Pass a thumb's push from the soft cap of a cat ball down to a tiny switch on the circuit board. With the switch button's top as zero, the button is 1.8 mm across, moves 0.25 mm and needs 1.6 N. Above it a guide bore narrows from 2.7 to 2.6 mm between heights 1.3 and 5.5, with a mouth flared to 3.2 mm at the bottom. The cap's pad hangs at 6.8, give or take 0.2 of end float, and turns with the shell while the ball rolls, so it must not rub. The piece has to stay in when the ball tumbles, and 300,000 are needed a year.

The pad turns while the plunger stands still, so they may only touch when someone presses. I make it 6.2 mm long. That leaves 0.6 mm to the pad at rest, and 0.1 even when the plunger has floated up against its guide and the end float has brought the pad closer.

A flange 3.6 mm across and 1 mm thick covers the switch button and is wider than the guide's 3.2 mm mouth, so it can't fall out. It stops 0.3 mm short of the guide, which leaves the switch free whatever the tolerances do.

The stem tapers from 2.46 to 2.36 mm and slides loosely in the bore. Its top edge is rounded by 0.3 mm to spare the soft pad. Moulded acetal slides well in plastic. The gate goes on the flange's edge, so both working ends stay smooth.

The model, in build123d:

```python
"""Plunger."""

from build123d import *

BOARD_T = 0.8
BOARD_Z = 9.7
BOARD_TOP = BOARD_Z + BOARD_T
SWITCH_H = 2
PLUNGER_D, PLUNGER_TOP, FLANGE_D, FLANGE_H = 2.4, 18.7, 3.6, 1
PLUNGER_Z = BOARD_TOP + SWITCH_H
FOOT = (Align.CENTER, Align.CENTER, Align.MIN)

with BuildPart() as plunger:
    Cylinder(FLANGE_D / 2, FLANGE_H, align=FOOT)
    Cone(PLUNGER_D / 2 + 0.04, PLUNGER_D / 2 - 0.02, PLUNGER_TOP - PLUNGER_Z, align=FOOT)
    fillet(plunger.edges().group_by(Axis.Z)[-1], 0.3)

result = plunger.part
```
